A robot's shoulder joint hangs by this piece, which also holds its motor. Measured from the face that meets the gear housing, toward the motor: a bearing plate's 40 mm rim stands 1.5 mm in and must be centred; a bonded stator, 38 mm across, lies from 4.7 to 20 mm, and an 8 x 12 x 3.5 mm rotor bearing from 20 to 23.5 mm; the carrying plate's face is at 6 mm, with a 41 mm bore and four M3 screws on a 47 mm circle. Four M2.5 tie screws arrive from the gear side on the same circle, midway between those; a circuit board behind takes two M2 screws 22 mm apart, and the motor's leads reach it 13.5 mm off the axis. The rotor's air gap is 0.4 mm, torque peaks at 11 N m, and 80 are needed a year.

With an air gap of 0.4 mm, stator, bearing and gear must share one axis. So the piece is turned from 6061 bar, with all three seats bored in one chucking: 40.02 mm for the rim, 38.04 mm for the bonded stator, and 11.985 mm for a tight bearing.

The cup behind the flange is 40.96 mm outside, which lets it centre the joint in the plate's 41 mm bore. That leaves a wall of 1.46 mm round the stator. A 1.5 mm chamfer leads the cup in.

The flange is 54 mm across and 6 mm thick. Each M3 thread is thus two diameters long and keeps 2 mm of metal on both sides. At 11 N m the four screws share 11/(4 x 0.0235) = 117 N each.

The 3.5 mm floor holds the bearing, the board's two M2 threads and a 3.5 mm hole for the leads. The piece is anodised, with its seats masked.

The part in FreeCAD (millimetres):

```python
"""Large motor housing. The stator is bonded in, with its leads through the floor."""

import math
import FreeCAD as App
import Part
from FreeCAD import Vector

BEARINGS = {"MR128": (8, 12, 3.5), "CRBT305": (30, 41, 5)}
LEAD_IN = 0.4
FIT = 0.04
SEATS = {name: outside - (0.02 if outside > 18 else 0.015) for name, (_, outside, _) in BEARINGS.items()}  # N7
GEAR_D, GEAR_LENGTH, GEAR_WIDTH, GEAR_M = 40, 14.5, 5, 2.5
MOTOR_D, MOTOR_LENGTH, MOTOR_BORE = 38, 15.3, 24
ROTOR_BEARING = "MR128"
CAP_SUNK = 0.5
CUP_CHAMFER = 1.5
LEAD_HOLE_D = 3.5
JOINT_BOARD_SCREWS = [(11, 0), (-11, 0)]

# The heights of a joint's faces count from its output's face. It is screwed on by its flange, and its motor's cup is the pilot.
roller = "CRBT305"
d, pcd, m, cup_d = 54, 47, 3, 41
cap_t, hub_l, flange_t = 3, 10.5, 6
race = -CAP_SUNK - cap_t
shoulder = race - BEARINGS[roller][2]
boss = 1 - hub_l
spline = boss - GEAR_LENGTH
plate = spline - GEAR_WIDTH
split = plate - 1
mount = split - flange_t
stator = plate - 2 * GEAR_M - 0.7
floor = stator - MOTOR_LENGTH
back = floor - BEARINGS[ROTOR_BEARING][2]
lead = (0, -MOTOR_BORE / 2 - 1.5)


def turned(points):
    """A body about z from its (radius, z) corners."""
    corners = [Vector(r, 0, z) for r, z in points]
    face = Part.Face(Part.makePolygon(corners + corners[:1]))
    return face.revolve(Vector(0, 0, 0), Vector(0, 0, 1), 360)


def circle_of(d, count=4, first=45):
    return [(d / 2 * math.cos(a), d / 2 * math.sin(a)) for a in (math.radians(first + 360 * k / count) for k in range(count))]


def holes(points, top, d, depth):
    """Holes down from each point at the height top."""
    return [Part.makeCylinder(d / 2, depth, Vector(x, y, top - depth)) for x, y in points]


C = LEAD_IN


def bar_outside(d, low, high):
    r = d / 2
    return [(r - C, low), (r, low + C), (r, high - C), (r - C, high)]


EDGE = 0.2

cup_r = (cup_d - FIT) / 2
seat_r = SEATS[ROTOR_BEARING] / 2
stator_r = (MOTOR_D + FIT) / 2
pilot_r = (GEAR_D + FIT / 2) / 2

outside = [(cup_r - CUP_CHAMFER, back), (cup_r, back + CUP_CHAMFER), (cup_r, mount), *bar_outside(d, mount, split)]
inside = [
    (seat_r + C, back), (seat_r, back + C), (seat_r, floor),
    (stator_r, floor), (stator_r, stator - C), (stator_r + C, stator),
    (pilot_r, stator), (pilot_r, split - EDGE), (pilot_r + EDGE, split),
]

housing = turned(outside + inside[::-1])
housing = housing.cut(
    holes(circle_of(pcd), split, m, flange_t)
    + holes(circle_of(pcd, 4, 0), split, GEAR_M, flange_t)
    + holes(JOINT_BOARD_SCREWS, floor, 2, floor - back)
    + holes([lead], floor, LEAD_HOLE_D, floor - back)
)

result = housing
Part.show(result)
```
